Nine small levers on one shaft are pressed on their cams by coil springs, and this part is what the springs push against. It spans 164.5 mm between two brass plates; from the left plate's inner face the springs stand at 5.25, 13.75, 30.75, 39.25, 56.25, 90.25, 107.25, 141.25 and 158.25, all 14 above the shaft, and their far ends must rest 18.5 behind it. Eight springs are 5 mm across and give 0.35 N, the second is 5.6 and gives 1 N, and each plate has a 3.4 hole for an M3 screw at the same height, 24 behind the shaft. Sixty a year.

The springs add up to only 8 × 0.35 + 1 = 3.8 N, so room for pockets and screws sets the section, not strength. I saw drawn brass bar, 12 × 8, to 164.5 with square ends, which also keeps the two plates at their distance.

Each spring needs a seat it can't walk out of. Nine pockets of 6, milled 2.5 deep, take both spring sizes.

The end pockets lie only 5 to 6 from the ends, while the M3 holes go 10 deep. I therefore make the bar 12 from front to back and put the threads 8 behind the front face. That leaves 4 mm of brass between thread and pocket.

All pockets are on one face, so the bar is milled in one setting and then tapped from each end.

CAD program (OpenSCAD, mm):

```openscad
/* Rail, drawn standing on its left end: z runs to the right from the left plate's inner face, x to the back from the
front face, which lies 16 behind the shaft, and y up from the line of the springs, 14 above the shaft. */

$fn = 96;
eps = 0.01;

BIRD_X = 51;
BIRDS = [0, -BIRD_X, BIRD_X];  // x
PLATE_T = 3;
STANDARD_X = -88.5;
INNER_X = 79;
LEVER_T = 1.5;
LEVER_STEP = 8.5;
BEAK_X = [for (x = BIRDS) x + 4];
HEAD_X = [for (x = BEAK_X) x + 2 * LEVER_STEP];
AIR_X = min(BEAK_X) - LEVER_STEP;
PITCH_X = min(BEAK_X) - 3 * LEVER_STEP;
PAUSE_X = min(BEAK_X) - 4 * LEVER_STEP;
LEVER_X = concat([PAUSE_X, PITCH_X, AIR_X], BEAK_X, HEAD_X);
RAIL_Y = 41;
RAIL_W = 12;
RAIL_H = 8;
SPRING_POCKET = 2.5;
RAIL_SCREW_Y = RAIL_Y + 8;

RAIL_X = STANDARD_X + PLATE_T;

length = INNER_X - RAIL_X;
y = RAIL_SCREW_Y - RAIL_Y;

// A hole going up from the origin.
module bore(d, depth) {
    translate([0, 0, -eps])
        cylinder(d = d, h = depth + eps);
}

module screw_hole() {
    bore(3, 8);
    bore(2.5, 10);
}

difference() {
    translate([0, -RAIL_H / 2, 0])
        cube([RAIL_W, RAIL_H, length]);

    for (x = LEVER_X)
        translate([0, 0, x + LEVER_T / 2 - RAIL_X])
            rotate([0, 90, 0])
                bore(6, SPRING_POCKET);

    translate([y, 0, 0])
        screw_hole();
    translate([y, 0, length])
        mirror([0, 0, 1])
            screw_hole();
}
```
